When a gantry's ram overruns at the top, it hits a buffer that hangs under the carriage. This part joins buffer and carriage.

- Above: the lower edge of an upright steel plate, 25 mm thick and 340 mm long, weldable. The middle of its thickness lies 20.5 mm outward of the buffer's axis.
- Below: the buffer's flange, 70 mm across the plate's thickness and 120 mm along it, 16 mm thick. It must bear fully, 32 mm below the plate's edge. Its M10 screws sit 22 and 47 mm from the axis in those two directions.
- Outward: the ram's rack, 50 mm wide, slides up and down past the middle of the joint, its face 39 mm from the buffer's axis. Nothing may touch it.
- Load: 33 kN straight up through the buffer, rarely.
- Twelve are needed each year.

With 32 mm between plate and flange and 33 kN passing through, a solid block is simplest. It is sawn from S235 flat to 70 x 120 x 32 mm, so the whole flange bears on it.

The buffer's axis is 20.5 mm off the plate's middle, so the joint also bends: 33 kN x 20.5 mm over 120 x 25²/6 = 12,500 mm³ gives 54 MPa, plus 11 MPa of direct pressure. A full-section weld carries that 65 MPa. On the outward side the block stands only 2 mm past the plate, and the rack runs 4 mm beyond the block, so any weld bead that stands out past the block is ground off.

The M10 threads are blind, 18 mm deep, with the drill stopping about 25 mm in. They leave the upper, welded face whole. A 30 mm screw through the flange engages 14 mm, enough to hang the buffer, since the blow itself presses it home. Tapping follows welding, then paint.

The model, in CadQuery:

```python
"""Stop post. Its origin lies on the buffer's axis, in the lower face, which takes the flange; x runs across the plate's thickness, z up to the plate's edge."""

import math
import cadquery as cq

PITCH = {4: 0.7, 6: 1, 8: 1.25, 10: 1.5, 12: 1.75, 16: 2, 20: 2.5}  # ISO coarse threads


def both(v):
    return -v, v


def grid(xs, ys):
    return [(x, y) for x in xs for y in ys]


Z_STROKE = 2250
OVERTRAVEL = 30
SHORT_BUFFER_LENGTH = 225
BUFFER_FLANGE = (70, 120, 16)
BUFFER_SCREWS = grid(both(22), both(47))
UPRIGHT_Z = 3810
Z_STOP_TOP = 1265
Z_STRIKER = (50, 90, 8)
Z_POST_Z = Z_STOP_TOP + Z_STRIKER[2] + Z_STROKE + OVERTRAVEL + SHORT_BUFFER_LENGTH


def turned(*points):
    """Half of a round piece's section, as (radius, z)."""
    return cq.Workplane("XZ").polyline(points).close()


def blind_thread(d, depth):
    core, drilled = (d - PITCH[d]) / 2, depth + 3 * PITCH[d]
    section = turned((0, 0), (d / 2, 0), (d / 2, depth), (core, depth), (core, drilled), (0, drilled + core / math.tan(math.radians(59))))
    return section.revolve(360, (0, 0), (0, 1))


part = cq.Workplane("XY").box(*BUFFER_FLANGE[:2], UPRIGHT_Z - Z_POST_Z, centered=(True, True, False))
thread = blind_thread(10, 18)
for x, y in BUFFER_SCREWS:
    part = part.cut(thread.translate((x, y, 0)))

result = part
```
